A safety laser scanner looks out through the top cover of a mobile robot's base. The cover is thin plastic and moves, so the scanner needs its own support from the chassis.

- Chassis: a vertical steel rib. Take its outer face as zero. It has two M6 threads, at heights 100 and 78 mm above the floor, lying 4 mm ahead of and 18 mm behind the scanner's axis.
- Scanner: 250 g, base 60 × 60 mm, axis 128 mm out from the rib, seat at height 145 mm. Two M3 threads, 8 mm deep, lie on a diagonal, 24 mm each way from the axis. Its leads leave through the middle of the base.
- Room: the cover's underside is at 147 mm; caster screws below reach 120 mm.
- A knock of 100 N on the scanner must not bend the support for good or press it into the cover.
- Ten needed yearly.

A single bent plate joins the upright rib to a level seat, with no weld to pull it out of square. It is laser-cut from 6 mm S235 and bent once, with an inner radius equal to its thickness. The holes are drilled in a jig.

The knock has a lever of 125 mm to the upright leg: 12.5 N m. The leg is 42 mm wide, 35.4 mm beside a 6.6 mm screw hole, which leaves 212 mm³ and 59 MPa. Seat and leg together give about 0.8 mm at the scanner.

The plate stays 42 mm wide near the rib and flares to 60 mm under the scanner, to support its whole base. Its top lies 2 mm below the cover and its underside at 139 mm, well over the caster screws. A 24 mm hole in the middle passes the leads, and two 3.4 mm holes take the scanner's screws from below.

The model, in CadQuery:

```python
"""Scanner stand. Bent from plate and screwed to the left rib; the base scanner stands on it, free of the cover.

x and y count from the robot's middle, z from the floor; -y is ahead. The rib's outer face lies at x = -292, the scanner's axis at x = -420, y = 470.
"""

import cadquery as cq

SIDES = (-1, 1)
CLEAR = {3: 3.4, 4: 4.5, 5: 5.5, 6: 6.6, 8: 9, 10: 11, 12: 13.5}
BASE_L = 1140
BASE_SCANNER = (-420, 470)
SCANNER_W = 60
SCANNER_SCREW = 24


def scanner_screws(at):
    return [(at[0] + s * SCANNER_SCREW, at[1] + s * SCANNER_SCREW) for s in SIDES]


RIB_T = 8
RIB_X = 284
RIB_OUT = RIB_X + RIB_T
STAND_T, STAND_TOP, STAND_LEG, STAND_FOOT_Z = 6, 145, (456, 498), 62
STAND_SCREWS = [(sum(STAND_LEG) / 2 + j * 11, 100 - 22 * (j > 0)) for j in SIDES]

(x, y), t, half, wall = BASE_SCANNER, STAND_T, SCANNER_W / 2, -RIB_OUT
section = (
    cq.Workplane("XZ")
    .moveTo(wall, STAND_FOOT_Z)
    .lineTo(wall, STAND_TOP - 2 * t)
    .tangentArcPoint((wall - 2 * t, STAND_TOP), relative=False)
    .lineTo(x - half, STAND_TOP)
    .lineTo(x - half, STAND_TOP - t)
    .lineTo(wall - 2 * t, STAND_TOP - t)
    .tangentArcPoint((wall - t, STAND_TOP - 2 * t), relative=False)
    .lineTo(wall - t, STAND_FOOT_Z)
    .close()
    .extrude(-BASE_L)
)
plan = (
    cq.Workplane("XY")
    .polyline([
        (wall, STAND_LEG[0]),
        (wall, STAND_LEG[1]),
        (x + 2 * half, STAND_LEG[1]),
        (x + half, y + half),
        (x - half, y + half),
        (x - half, y - half),
        (x + half, y - half),
        (x + 2 * half, STAND_LEG[0]),
    ])
    .close()
    .extrude(STAND_TOP)
    .edges("|Z and <X")
    .fillet(6)
)
leg_holes = (
    cq.Workplane("YZ", origin=(wall, 0, 0))
    .pushPoints(STAND_SCREWS)
    .circle(CLEAR[6] / 2)
    .extrude(-t)
)
top_holes = (
    cq.Workplane("XY", origin=(0, 0, STAND_TOP))
    .pushPoints(scanner_screws(BASE_SCANNER))
    .circle(CLEAR[3] / 2)
    .extrude(-t)
    .pushPoints([BASE_SCANNER])
    .circle(24 / 2)
    .extrude(-t)
)

result = section.intersect(plan).cut(leg_holes).cut(top_holes)
```
